Two of these hold down each high-voltage porcelain on a transformer's cover, 900 a year in all. Take the steel seat, 214 mm across, as zero height. The porcelain's shoulder is 160 mm across, and the soft cushion on it has its top at 25 once the gasket below is squeezed from 5 to 4 mm; above it the body is 128 mm across. Six M10 studs stand on a 186 mm circle, 50 mm high, and their weld collars need room 14 mm across and 4.5 high. The lowest shed, 197 mm across, hangs at 81.7 and can't be removed, so the clamp has to get in beneath it. It must not tip or over-squeeze the gasket, and it lives outdoors.

A whole ring can't pass the sheds from above or the shoulder from below, so the clamp is two halves with a 2 mm gap between them. I mill them from aluminium plate, which needs no mould and won't rust where the paint gets chipped.

A lip 9 mm thick, with its underside at 25, presses on the cushion. Its bore is 134 mm, 3 mm clear of the body. At each of the three studs a foot 30 mm wide lands on the seat just as the gasket reaches 4 mm. Any further pull goes into the foot, so the half can't tip or crush the rubber.

Fitting decides the height. The half is 34 mm tall and slides in over the stud tips. Slots 4.5 mm deep under the feet let it pass when raised by only 46.5 mm, with its top at 80.5, just under the shed. Without them it would have to rise past 50 and would hit the shed. The same slots clear the weld collars.

CAD program (CadQuery, mm):

```python
"""One half of the HV clamp. z = 0 is the underside of the porcelain's shoulder, 4 mm above the seat."""

from math import cos, radians, sin
import cadquery as cq

STUD_WELD_D, STUD_WELD_H = 14, 4.5  # room for the collar of an M10 weld stud
CLEAR = {5: 5.5, 6: 6.6, 8: 9, 10: 11, 12: 14, 16: 18, 20: 22}
SEAT_GASKET = 4
SHOULDER_H = 20
CLAMP_LIFT = 4
CLAMP_TOP = 30
CLAMP_FOOT_W = 30
CLAMP_BEVEL = 2
CLAMP_PLAY = 2
LIP_PLAY = 3
CUSHION_T = 1
HV = dict(body=128, shoulder=160, circle=186, studs=6, clamp=214)


def polar(radius, angle):
    return radius * cos(radians(angle)), radius * sin(radians(angle))


def bolt_circle(circle, count=4, start=None):
    """Evenly spaced places, astride the x axis unless a first angle is given."""
    return [polar(circle / 2, (180 / count if start is None else start) + 360 * k / count) for k in range(count)]


def turned(profile):
    """A solid of revolution about z from (radius, z) corners."""
    return cq.Workplane("XZ").polyline(profile).close().revolve(360, (0, 0, 0), (0, 1, 0))


kind = HV

outer, seat, lip, ledge = kind["clamp"] / 2, kind["shoulder"] / 2 + CLAMP_PLAY, kind["body"] / 2 + LIP_PLAY, SHOULDER_H + CUSHION_T
studs = bolt_circle(kind["circle"], kind["studs"])

ring = turned([(seat, CLAMP_LIFT), (outer, CLAMP_LIFT), (outer, CLAMP_TOP - CLAMP_BEVEL), (outer - CLAMP_BEVEL, CLAMP_TOP), (lip, CLAMP_TOP), (lip, ledge), (seat, ledge)])
base = cq.Workplane("XY", origin=(0, 0, -SEAT_GASKET))
feet = (
    base.circle(outer).circle(seat).extrude(SEAT_GASKET + CLAMP_LIFT)
    .intersect(
        base.polarArray(kind["circle"] / 2, 180 / kind["studs"], 360, kind["studs"])
        .rect(2 * (outer - seat), CLAMP_FOOT_W)
        .extrude(SEAT_GASKET + CLAMP_LIFT)
    )
)
# room for the studs' welds, and for their tips as the half slides in under the sheds
weld_slots = (
    base.pushPoints([(x, y - CLAMP_FOOT_W / 2) for x, y in studs])
    .slot2D(CLAMP_FOOT_W + STUD_WELD_D, STUD_WELD_D, 90)
    .extrude(STUD_WELD_H)
)
stud_holes = cq.Workplane("XY").pushPoints(studs).circle(CLEAR[10] / 2).extrude(CLAMP_TOP)
half = cq.Workplane("XZ", origin=(0, 1, 0)).rect(3 * outer, 3 * outer).extrude(-2 * outer)

result = ring.union(feet).cut(weld_slots).cut(stud_holes).intersect(half)
```
